A force-feedback arm swings between two side plates, 46 mm apart. Design one that serves on both sides, turned half round.

Origin: the arm's axis on the inner face; x level, y up.

- Bearing 8 x 16 x 5 at the origin; it takes 220 N across.
- Its own motor's face lies on the inner face at (24, -50): 10 mm pilot, two M2 screws 17 mm apart in x. The other plate's motor, 26 mm thick, passes through at (-24, -50).
- A floor, 8 mm thick, meets the inner face at y = -68: M3 threads at x = ±7, 4 mm dowels at x = ±14, standing out 5 mm.
- Stop bars, 5 mm thick, reach 4.5 mm into the plate at (32.7, -16.9) and (-16.9, 32.7), mirrored on the other side; 165 N each.
- Outside turns a 76 mm drum under a cover with a 2 mm wall, held by M3 screws at (0, -50) and (0, -60).
- 40 a year.

Both bearings must line up across the gap, so seat and dowel holes have to come from one set-up. I mill the plate from 6061-T6, inner face first, then turn it over for the countersinks.

It is 6 mm thick. The bearing is bonded in a 16.02 mm seat, 5 mm deep, and a 14 mm hole leaves a 1 mm lip behind it. The stop bars sit in blind holes 4.6 mm deep, so they are captive between the plates without any screw. Four such holes, mirrored, let one piece serve both sides.

The outline follows the cover. Its round head has a 42 mm radius: 38 for the drum, 2 of air and 2 of wall. Two 17 mm rounds below enclose the motors. A 28 mm hole lets the other motor through with 1 mm to spare.

One dowel gets a round hole, the other a slot that points at it. The slot stops the plate from turning and forgives an error in the dowels' distance.

The part in CadQuery (millimetres):

```python
"""Cheek. Its inner face lies on z = 0. It carries one motor, and the other's tail passes through it."""

import math
import cadquery as cq

SIDES = (1, -1)
SHOULDER_Z = 123
SHOULDER_RANGE = (-5, 95)
PEDESTAL_TOP = 46
STOP_D = 5
STOP_BAR_AT = 34
STOP_BAR = 55
MOTOR_D = 26
MOTOR_HOLES = 17
MOTOR_PILOT = 10
MOTOR_AT = (24, -50)  # from the shoulder axis
CHEEK_X = 23
CHEEK = 6
CHEEK_LINE = [(0, 0, 42), (-24, -57, 17), (24, -57, 17)]
GUARD_HOLES, FLOOR_SCREW_Y, FLOOR_DOWEL_Y, FLOOR_DOWEL = [(0, -50), (0, -60)], 7, 14, (4, 10)
SPACER = 5
TURRET_FLOOR = (2 * CHEEK_X, 36, 8)
TURRET_Z = PEDESTAL_TOP + SPACER
ARM_HIGH = 23
FIT = 0.02  # added to the bearing's seat, for the bond, and to the width of the dowel's slot
SLOT_PLAY = 1
LEAD = 0.3
CLEAR = {2: 2.4, 3: 3.4, 4: 4.5, 5: 5.5, 6: 6.6, 8: 9}
B688 = (8, 16, 5, 10.6)


def housing(bearing):
    """The bore in which a bearing's outer ring is bonded."""
    return bearing[1] + FIT


def rim(wheel, angle):
    """The point of a circle (x, y, r) at an angle."""
    x, y, r = wheel
    return x + r * math.cos(angle), y + r * math.sin(angle)


def wrap(wheels):
    """The outline that a taut band takes round circles (x, y, r), given anticlockwise."""
    turns = []
    for (x, y, r), (u, v, s) in zip(wheels, wheels[1:] + wheels[:1]):
        turns.append(math.atan2(v - y, u - x) - math.acos((r - s) / math.hypot(u - x, v - y)))
    outline = cq.Workplane("XY").moveTo(*rim(wheels[0], turns[-1]))
    for k, wheel in enumerate(wheels):
        come, go = turns[k - 1], turns[k]
        middle = come + (go - come) % (2 * math.pi) / 2
        outline = outline.threePointArc(rim(wheel, middle), rim(wheel, go))
        outline = outline.lineTo(*rim(wheels[(k + 1) % len(wheels)], go))
    return outline.close()


FLOOR_SCREW_DROP = TURRET_Z + TURRET_FLOOR[2] / 2 - SHOULDER_Z
CHEEK_DOWEL_AT = [(s * FLOOR_DOWEL_Y, FLOOR_SCREW_DROP) for s in SIDES]
STOP_BARS = [
    (cq.Location((0, 0, 0), (0, 0, 1), angle) * cq.Location((STOP_BAR_AT, s * (ARM_HIGH + STOP_D) / 2, 0))).toTuple()[0][:2]
    for s, angle in zip((-1, 1), SHOULDER_RANGE)
]

u, v = MOTOR_AT
cheek = (
    wrap(CHEEK_LINE)
    .extrude(CHEEK)
    .faces(">Z")
    .workplane(origin=(0, 0, 0))
    .pushPoints([(-u, v)])
    .hole(MOTOR_D + 2)
    .pushPoints([(u + s * MOTOR_HOLES / 2, v) for s in SIDES])
    .hole(CLEAR[2])
    .pushPoints(GUARD_HOLES)
    .hole(3)
    .pushPoints([(0, 0)])
    .hole(B688[1] - 2)
    .pushPoints([MOTOR_AT])
    .hole(MOTOR_PILOT)
    .pushPoints([CHEEK_DOWEL_AT[1]])
    .hole(FLOOR_DOWEL[0])
    # the second dowel's slot points at the first, so that it clocks the piece and leaves their distance free
    .pushPoints([CHEEK_DOWEL_AT[0]])
    .slot2D(FLOOR_DOWEL[0] + FIT + SLOT_PLAY, FLOOR_DOWEL[0] + FIT)
    .cutThruAll()
    # for ISO 10642 screws
    .pushPoints([(s * FLOOR_SCREW_Y, FLOOR_SCREW_DROP) for s in SIDES])
    .cskHole(CLEAR[3], 2 * 1.12 * 3, 90)
)
cheek = cheek.cut(cq.Workplane("XY").circle(housing(B688) / 2).extrude(B688[2]))

# lead-ins of the fitting bores and the slot
seats = [(0, 0), MOTOR_AT, *CHEEK_DOWEL_AT]
cheek = (
    cheek.faces("<Z")
    .edges()
    .filter(lambda e: any(math.hypot(e.Center().x - x, e.Center().y - y) < 3 for x, y in seats))
    .chamfer(LEAD)
)

# the shoulder's stops lie captive between the cheeks
stops = (
    cq.Workplane("XY")
    .pushPoints([(s * x, y) for s in SIDES for x, y in STOP_BARS])
    .circle((STOP_D + 0.1) / 2)
    .extrude(STOP_BAR / 2 - CHEEK_X + 0.1)
)
result = cheek.cut(stops)
```
